The pump in our parts washer breathes through a foam pad, and your piece holds that pad against a perforated plate. The pad is 90.5 mm square with 10 mm corners. It is 10 mm thick when free and should be squeezed to 9 mm.

The plate stands upright. It has three lips, at the bottom and both sides, that guide a flat edge up to 115 mm wide and about 1.2 mm thick. The top is open, and the user slides the piece up to wash the pad. A loose shelf can come within 18 mm of the plate.

Up to 19 L/min flows through, carrying grit and grease. Everything is submerged in solvent or water-based cleaner. Allow for 4,000 pieces a year.

The pad needs a shallow box with a flat rim for the guides. Drawing makes both in one piece, with no corners to weld and no crevices to hold grease. I use 0.8 mm DC01, blanked, drawn and trimmed.

The box is 92 mm square outside, so the 90.5 mm pad just fills it. Inside it is 9 mm deep, which gives the squeeze. It stands 9.8 mm off the plate, well within the 18 mm. The corners have the pad's 10 mm radius, and the drawn edges have radii of about four gauges so that the sheet doesn't tear.

An 11 mm flange all round brings it to 114 mm, which leaves 1 mm between the side guides. Forty-nine 7 mm holes are pierced after drawing, so they stay round. They pass 19 L/min at 0.17 m/s. Powder coat adds little enough to keep the flange sliding.

The part in CadQuery (millimetres):

```python
"""Filter cover."""

import cadquery as cq

THIN = 0.8
PAD_ROOM = 9
FILTER_FLANGE = 11
FILTER = (92, 92, PAD_ROOM + THIN, 10, THIN)
GRILLE_D, GRILLE_PITCH, GRILLE_N = 7, 11, 7


def rounded_block(width, length, height, corner, z=0):
    """A block with rounded upright edges, standing at height z."""
    return (
        cq.Workplane("XY", origin=(0, 0, z))
        .rect(width, length)
        .extrude(height)
        .edges("|Z")
        .fillet(corner)
    )


def pan(width, length, depth, corner, t, flange):
    """A drawn pan, with radii of four gauges."""

    def wall_edges(z):
        x, y = width / 2 + t, length / 2 + t
        return cq.selectors.BoxSelector((-x, -y, z - t / 4), (x, y, z + t / 4))

    return (
        rounded_block(width, length, depth, corner)
        .union(rounded_block(width + 2 * flange, length + 2 * flange, t, corner + flange, depth - t))
        .cut(rounded_block(width - 2 * t, length - 2 * t, depth, corner - t, t))
        # inside of the bends
        .edges(wall_edges(t)).fillet(4 * t)
        .edges(wall_edges(depth - t)).fillet(4 * t)
        # outside of the bends
        .edges(wall_edges(0)).fillet(5 * t)
        .edges(wall_edges(depth)).fillet(5 * t)
    )


result = (
    pan(*FILTER, flange=FILTER_FLANGE)
    .copyWorkplane(cq.Workplane("XY"))
    .rarray(GRILLE_PITCH, GRILLE_PITCH, GRILLE_N, GRILLE_N)
    .circle(GRILLE_D / 2)
    .cutBlind(THIN)
)
```
